Two a year: the body of a hydraulic press that punches a channel, 25 x 20 mm, slid through sideways. Datum is the punch axis at the channel's centre; x runs along the channel, y rearward, z up. A cylinder on top (z 195) and a die below are forced apart with 29.5 kN. The cylinder has a 25 mm spigot and M10 screws at x ±35, y ±55. The die set, 100 mm wide, enters from the right on to z -55 and against y 95; M12 screws hold it from below at (30, -40) and (-30, 50). A 185 mm pillar with M12 ends stands on z -55 at y -88. Behind, at y 190, a plate takes M10 screws at x ±30, z -150 and 160. M8 screws at x ±30, z -100 hold a front plate at y -110. M6 screws at y -14 and 30, z -78 hold a left-hand die stop. Bushes of 16 mm sit at x 26, z -2 in the rear wall. Slugs drop out below.

The channel and the die set both pass sideways, so the frame is a C open at both sides. It is flame-cut from S355 plate and milled where parts seat. A welded frame would put welds at the throat's corners, where the load is highest.

- The thickness is 100 mm, as wide as the die set.
- The throat runs from z -55 to 130, which is the pillar's length, and back to y 95.
- The upper jaw is 65 mm deep. Near its root, 29.5 kN x 83 mm over 100 x 65²/6 mm³ gives 35 N/mm², ignoring the pillar. Stiffness, not strength, sets the size.
- The rear wall is 95 mm deep and the lower jaw 150 mm. Across the 16 mm bush bore, the wall sees 29,500 x 142.5/(84 x 95²/6) + 29,500/(84 x 95) = 37 N/mm².
- Throat corners have a 12 mm radius, which suits a cutter and lowers the stress peak.
- A 13 mm hole runs down from the die for slugs and ends in an M20 thread for a chute.
- The pillar's upper screw is countersunk, so the top stays flat.

The model, in FreeCAD:

```python
"""Press frame."""

import math
import FreeCAD as App
import Part
from FreeCAD import Vector

PITCH = {3: 0.5, 4: 0.7, 5: 0.8, 6: 1, 8: 1.25, 10: 1.5, 12: 1.75, 16: 2, 20: 2.5}
CLEAR = {3: 3.4, 4: 4.5, 5: 5.5, 6: 6.6, 8: 9, 10: 11, 12: 13.5}  # ISO 273 medium
SUNK_HEAD = 2.24  # ISO 10642, times d
WORK_Y = -275
RAIL_Y = -45
RUNNER = (66, 28, 42)
CARRIAGE_T = 12
CARRIAGE_BACK = RAIL_Y - RUNNER[1] - WORK_Y
CARRIAGE_FRONT = CARRIAGE_BACK - CARRIAGE_T
FRAME_T, FRAME_BOTTOM, FRAME_TOP, FRAME_HUMP, FRAME_NOSE, FRAME_CHIN = 100, -205, 195, 245, -110, (-68, -130)
THROAT_BACK, THROAT_FLOOR, THROAT_ROOF, THROAT_R, NOSE_R = 95, -55, 130, 12, 10
FRAME_OUTLINE = [(CARRIAGE_FRONT, FRAME_BOTTOM), (CARRIAGE_FRONT, FRAME_HUMP), (THROAT_BACK, FRAME_HUMP), (THROAT_BACK, FRAME_TOP, THROAT_R), (FRAME_NOSE, FRAME_TOP),
                 (FRAME_NOSE, THROAT_ROOF), (THROAT_BACK, THROAT_ROOF, THROAT_R), (THROAT_BACK, THROAT_FLOOR, THROAT_R), (FRAME_NOSE, THROAT_FLOOR),
                 (FRAME_NOSE, FRAME_CHIN[1]), (*FRAME_CHIN, 8), (FRAME_CHIN[0], FRAME_BOTTOM, 14)]
FRAME_SCREWS = tuple((x, z) for x in (-30, 30) for z in (-150, 160))
TIE_Y = -88
FLANGE_HOLES = tuple((x, y) for x in (-35, 35) for y in (-55, 55))
GLAND_PILOT = 25
SLUG_WAY, CHUTE_THREAD = 13, 26
DIE_STOP_SCREWS = ((-14, -78), (30, -78))
DIE_SCREWS = ((30, -40), (-30, 50))
NOSE_PLATE_SCREWS = ((-30, -100), (30, -100))
GAUGE_AT = (26, -2)
GAUGE_BUSH = (16, 16)
AXES = {"x": Vector(1, 0, 0), "y": Vector(0, 1, 0), "z": Vector(0, 0, 1)}
CENTRE = ((0, 0),)


def across(axis, level, p):
    """The point p of the plane across an axis at a level."""
    if axis == "x":
        return Vector(level, p[0], p[1])
    if axis == "y":
        return Vector(p[0], level, p[1])
    return Vector(p[0], p[1], level)


def rounded_polygon(corners, axis, level):
    """A corner's third number is its radius."""
    points = [across(axis, level, c) for c in corners]
    bends = []
    for i, corner in enumerate(corners):
        p = points[i]
        if len(corner) == 3:
            r = corner[2]
            u = (points[i - 1] - p).normalize()
            v = (points[(i + 1) % len(points)] - p).normalize()
            half = u.getAngle(v) / 2
            start = p + u * (r / math.tan(half))
            middle = p + (u + v).normalize() * (r / math.sin(half) - r)
            end = p + v * (r / math.tan(half))
            bends.append((start, middle, end))
        else:
            bends.append((p,))
    edges = []
    for i, bend in enumerate(bends):
        edges.append(Part.LineSegment(bends[i - 1][-1], bend[0]).toShape())
        if len(bend) == 3:
            edges.append(Part.Arc(*bend).toShape())
    return Part.Face(Part.Wire(edges))


def holes(d, axis, span, at=CENTRE):
    return [Part.makeCylinder(d / 2, abs(span[1] - span[0]), across(axis, min(span), p), AXES[axis]) for p in at]


def tapped(m, axis, face, depth, at=CENTRE):
    """Blind threads from a face, drilled three pitches deeper; the depth's sign is their direction."""
    pitch = PITCH[m]
    return (holes(m, axis, (face, face + depth), at)
            + holes(m - pitch, axis, (face, face + depth + math.copysign(3 * pitch, depth)), at))


def countersunk(m, axis, face, depth, at=CENTRE):
    """Through holes for ISO 10642 screws, sunk at the face."""
    r, head_r = CLEAR[m] / 2, SUNK_HEAD * m / 2
    inward = AXES[axis] * math.copysign(1, depth)
    sinks = [Part.makeCone(head_r, r, head_r - r, across(axis, face, p), inward) for p in at]
    return holes(2 * r, axis, (face, face + depth), at) + sinks


frame = rounded_polygon(FRAME_OUTLINE, "x", -FRAME_T / 2).extrude(Vector(FRAME_T, 0, 0))
nose_edges = [e for e in frame.Edges
              if abs(e.BoundBox.YMin - FRAME_NOSE) < 0.01 and abs(e.BoundBox.YMax - FRAME_NOSE) < 0.01
              and e.BoundBox.XLength < 0.01 and e.CenterOfMass.z > THROAT_ROOF]
frame = frame.makeFillet(NOSE_R, nose_edges)

tools = holes(GLAND_PILOT, "z", (THROAT_ROOF, FRAME_TOP))
tools += holes(SLUG_WAY, "z", (FRAME_BOTTOM, THROAT_FLOOR))  # the slugs fall through
tools += tapped(20, "z", FRAME_BOTTOM, CHUTE_THREAD + 4)
tools += tapped(10, "z", FRAME_TOP, -24, FLANGE_HOLES)
tools += countersunk(12, "z", FRAME_TOP, THROAT_ROOF - FRAME_TOP, [(0, TIE_Y)])
tools += holes(CLEAR[12], "z", (FRAME_CHIN[1], THROAT_FLOOR), [(0, TIE_Y)])
tools += holes(CLEAR[12], "z", (FRAME_BOTTOM, THROAT_FLOOR), DIE_SCREWS)
tools += tapped(10, "y", CARRIAGE_FRONT, -22, FRAME_SCREWS)
tools += tapped(8, "y", FRAME_NOSE, 16, NOSE_PLATE_SCREWS)
tools += tapped(6, "x", -FRAME_T / 2, 15, DIE_STOP_SCREWS)
tools += holes(GAUGE_BUSH[0], "y", (THROAT_BACK, CARRIAGE_FRONT), [GAUGE_AT])
for tool in tools:
    frame = frame.cut(tool)

result = frame.removeSplitter()
Part.show(result)
```
